Thirty times a year, a rotary table's drive housing needs its outer end closed by a part that also forms the fixed side of the hydraulic tilt brake, with oil at up to 35 bar inside and coolant and chips outside. Measured inward from the housing's end face, about the tilt axis, the housing has a 192 H7 bore with an oil feed groove from 5.8 mm on, a ring piston bored 112 mm rests 8 mm in, and a spring disc seats 22 mm in, with holes for twelve M5 screws and six 5 mm dowels on a 96 mm circle, through which it passes on 450 N m, half of the 900 N m held in tilt. The end face has twelve M6 threads on 206 mm, a sight glass comes within 111.8 mm of the axis, turning screw heads start 28.9 mm in, and air must be let out at the cylinder's top.

Every working surface is round about one axis, so the cover is turned from C45, then drilled, tapped and painted outside against coolant.

- **Flange:** 220 mm across and 12 mm thick. Oil pushes on it with 3.5 x π/4 x (192² - 112²) = 67 kN, or 5.6 kN on each of twelve M6 screws.
- **Spigot:** 191.96 mm. Its O-ring groove ends 5.5 mm in, just before the feed groove.
- **Boss:** 111.92 mm, with a second O-ring, guides the piston and ends at 22 mm to seat the spring disc.
- **Land:** 122 mm across and 1 mm proud. The piston rests only there, so oil gets behind the rest of it.
- **Dowel holes:** six on 96 mm. Each dowel takes 450 / 0.048 / 6 = 1.6 kN.
- **Bleed port:** G1/8, 84 mm above the axis.

An 82 mm hollow in the boss saves 0.9 kg.

CAD program (build123d, mm):

```python
"""Tilt brake cover. z runs inward from the housing's end face, along the tilt axis; -y is up."""

from math import cos, radians, sin, tan
from typing import NamedTuple
from build123d import *

PX = (1, 0, 0)
PY = (0, 1, 0)
PZ = (0, 0, 1)
NZ = (0, 0, -1)
CUT = Mode.SUBTRACT
STANDING = (Align.CENTER, Align.CENTER, Align.MIN)
G18, G38, UNF34 = 9.73, 16.66, 19.05  # ISO 228 G1/8 and G3/8; 3/4-16 UNF
PITCH = {3: 0.5, 4: 0.7, 5: 0.8, 6: 1, 8: 1.25, 10: 1.5, 12: 1.75, 16: 1.5, 32: 1.5, G18: 0.907, G38: 1.337, UNF34: 1.588}
CLEARANCE = {3: 3.4, 4: 4.5, 5: 5.5, 6: 6.6, 8: 9, 10: 11, 12: 13.5}
COUNTERBORE = {4: 8, 5: 10, 6: 11, 8: 14, 10: 18, 12: 20}


class Holes(NamedTuple):
    """Like holes: their mouths, the drill's way, and a counterbore's (diameter, depth). With a pitch they are tapped."""

    places: list
    along: tuple
    d: float
    depth: float
    pitch: float = 0
    counterbore: tuple = ()
    ream: bool = False  # H7: reamed, or bored
    lead_in: float = 0
    slope: float = 45  # of the lead-in, to the hole's axis


def tapped(places, along, d, depth):
    return Holes(places, along, d, depth, PITCH[d])


def clear(places, along, screw, depth, sunk=0):
    return Holes(places, along, CLEARANCE[screw], depth, counterbore=(COUNTERBORE[screw], sunk) if sunk else ())


def reamed(places, along, d, depth):
    return Holes(places, along, d, depth, ream=True)


def bored(places, along, d, depth, lead_in=1, slope=45):
    return Holes(places, along, d, depth, ream=True, lead_in=lead_in, slope=slope)


def seal_seat(place, along, seal, depth):
    return bored([place], along, seal.d, depth, *SEAT_LEAD_IN)


def polar(r, angle):
    return r * cos(radians(angle)), r * sin(radians(angle))


def circle(d, n, start=0):
    return [polar(d / 2, start + 360 * k / n) for k in range(n)]


def on(axis, level, points):
    """Points of a face across that axis, as places: X takes (y, z), Y takes (x, z), Z takes (x, y)."""
    return [{"X": (level, u, v), "Y": (u, level, v), "Z": (u, v, level)}[axis] for u, v in points]


def outline(corners):
    with BuildSketch() as sketch:
        Polygon(*[corner[:2] for corner in corners], align=None)
        for u, v, *radius in corners:
            if any(radius):
                fillet(sketch.vertices().sort_by_distance((u, v, 0))[0], radius[0])
    return sketch.sketch


def disc(d, bore=0, at=(0, 0)):
    with BuildSketch() as sketch, Locations(at):
        Circle(d / 2)
        if bore:
            Circle(bore / 2, mode=CUT)
    return sketch.sketch


def prism(axis, section, start, end, mode=Mode.ADD):
    """Extrudes a sketch, or a list of corners, along that axis of the open part."""
    plane, way = {"X": (Plane.YZ.offset(start), PX), "Y": (Plane.XZ.offset(-start), PY), "Z": (Plane.XY.offset(start), PZ)}[axis]
    extrude(plane * (outline(section) if isinstance(section, list) else section), amount=end - start, dir=way, mode=mode)


def turned(profile, mode=Mode.ADD):
    """Revolves corners (diameter, z), which may have a radius, about the open part's z axis."""
    revolve(Plane.XZ * outline([(d / 2, *rest) for d, *rest in profile]), Axis.Z, mode=mode)


def stepped(start, steps, bore=0, edge=0.5):
    """The profile of a shaft from steps (diameter, end), with both ends chamfered."""
    profile, z = [], start
    for d, end in steps:
        profile, z = profile + [(d, z), (d, end)], end
    first, last = steps[0][0], steps[-1][0]
    return [(bore, start), (first - 2 * edge, start), (first, start + edge), *profile[1:-1], (last, z - edge), (last - 2 * edge, z), (bore, z)]


def drill(*groups):
    """Cuts holes in the open part. The drill goes two pitches deeper than the tap."""
    for holes in groups:
        with Locations(*[Plane(place, z_dir=holes.along) for place in holes.places]):
            Cylinder(holes.d / 2, holes.depth, align=STANDING, mode=CUT)
            if holes.pitch:
                Cylinder(round(holes.d - holes.pitch, 1) / 2, holes.depth + 2 * holes.pitch, align=STANDING, mode=CUT)
            if holes.counterbore:
                Cylinder(holes.counterbore[0] / 2, holes.counterbore[1], align=STANDING, mode=CUT)
            if holes.lead_in:
                Cone(holes.d / 2 + holes.lead_in, holes.d / 2 - holes.lead_in, 2 * holes.lead_in / tan(radians(holes.slope)), align=STANDING, mode=CUT)


SLIP_PLAY = 0.04
PISTON_PLAY = 0.08


class Ring(NamedTuple):
    """A bearing or a shaft seal."""

    bore: float
    d: float
    width: float
    dust_lip: bool = False

    @property
    def seat(self):
        """The k5 shaft that a bearing is pressed onto."""
        return round(self.bore + 0.01, 2)

    @property
    def slip_seat(self):
        """The g5 shaft for a bearing that comes preloaded, and is held by its faces."""
        return round(self.bore - 0.02, 2)


TAIL_SEAL = Ring(50, 68, 8)
SEAT_LEAD_IN = (0.5, 20)
OILWAY = 5
RADIAL_GROOVE = (4, 2.4)
TIGHT = 0.01  # pull dowels and hardened pins are m6 in N7 holes, and slide into what comes off them


class Brake(NamedTuple):
    bore: float  # the ring piston runs between the housing's bore and the cover's boss
    boss: float
    rim: float  # inside diameter of the face that pinches the disc
    cover_d: float
    cover_screws: list
    hub_d: float
    hub_screws: list
    shaft_d: float
    torque: float

    @property
    def land(self):
        """The piston rests on the cover within this diameter, and oil gets behind the rest of it."""
        return self.boss + 10

    @property
    def piston_circle(self):
        return self.rim - 2 - BACKING_WIDTH

    @property
    def boss_circle(self):
        return self.piston_circle - 2 * (BACKING_WIDTH + SPRING_SPAN)

    @property
    def boss_screws(self):
        return circle(self.boss_circle, SPRING_SCREWS)

    @property
    def boss_dowels(self):
        return circle(self.boss_circle, BOSS_DOWELS, 180 / SPRING_SCREWS)

    @property
    def ledge(self):
        """Inside diameter of the piston's ledge, on which the spring disc lies."""
        return self.piston_circle - BACKING_WIDTH - 2 * CLAMP_R

    @property
    def piston_screws(self):
        return circle(self.piston_circle, SPRING_SCREWS, 180 / SPRING_SCREWS)

    @property
    def cover_holes(self):
        return clear(on("Z", -BRAKE_COVER_T, self.cover_screws), PZ, 6, BRAKE_COVER_T, sunk=5)

    @property
    def boss_taps(self):
        return tapped(on("Z", PISTON_FRONT, self.boss_screws), NZ, SPRING_SCREW, 7)

    @property
    def boss_dowel_holes(self):
        return reamed(on("Z", PISTON_FRONT, self.boss_dowels), NZ, BOSS_DOWEL_D - TIGHT, BOSS_DOWEL_SUNK + 0.5)

    @property
    def spring_dowel_holes(self):
        return reamed(on("Z", 0, self.boss_dowels), PZ, BOSS_DOWEL_D + 2 * TIGHT, SPRING_T)

    @property
    def piston_taps(self):
        return tapped(on("Z", PISTON_LEDGE, self.piston_screws), NZ, SPRING_SCREW, 7)

    def hub_holes(self, start, end):
        return clear(on("Z", start, self.hub_screws), PZ, 8, end - start)


TILT_BRAKE = Brake(192, 112, 178, 220, circle(206, 12, 15), 112, circle(95, 12), 70, 900)
BRAKE_COVER_T = 12
PISTON_BACK = 8
PISTON_FRONT = 22
SPRING_T = 0.8
SPRING_SPAN = 22
BACKING_WIDTH = 12
CLAMP_R = 1  # on the two edges that it bends over: the inner backing's and the piston's ledge's
SPRING_SCREW, SPRING_SCREWS = 5, 12  # size and count on each ring
BOSS_DOWELS = 6
BOSS_DOWEL_D = 5
BOSS_DOWEL_SUNK = 7
SPRING_PRELOAD = 0.2  # the piston's ledge stands this far above the boss, and dishes the flat spring disc
PISTON_LEDGE = PISTON_FRONT + SPRING_PRELOAD - PISTON_BACK
COVER_SEAL_AT = 3.5
BOSS_SEAL_AT = 16
TILT_BLEED_PORT = tapped([(0, -84, -BRAKE_COVER_T)], PZ, G18, 10)  # at the top of the ring cylinder
TILT_COVER_HOLES = [TILT_BLEED_PORT, Holes(TILT_BLEED_PORT.places, PZ, OILWAY, BRAKE_COVER_T + PISTON_BACK)]


def o_ring_groove(d, middle, inside=False):
    width, depth = RADIAL_GROOVE
    prism("Z", disc(d + 2 * depth, d - 1) if inside else disc(d + 1, d - 2 * depth), middle - width / 2, middle + width / 2, CUT)


brake = TILT_BRAKE
ports = TILT_COVER_HOLES
with_tail = False

with BuildPart() as cover:
    turned(stepped(-BRAKE_COVER_T, [(brake.cover_d, 0), (brake.bore - SLIP_PLAY, PISTON_BACK - 1), (brake.land, PISTON_BACK),
                                    (brake.boss - PISTON_PLAY, PISTON_FRONT)], edge=1))
    o_ring_groove(brake.bore, COVER_SEAL_AT)
    o_ring_groove(brake.boss, BOSS_SEAL_AT)
    prism("Z", disc(brake.boss_circle - BACKING_WIDTH - 2), 0, PISTON_FRONT, CUT)
    drill(brake.cover_holes, brake.boss_taps, brake.boss_dowel_holes, *ports)
    if with_tail:
        prism("Z", disc(TAIL_SEAL.bore + 2), -BRAKE_COVER_T, 0, CUT)
        drill(seal_seat((0, 0, -BRAKE_COVER_T), PZ, TAIL_SEAL, TAIL_SEAL.width))

result = cover.part
```
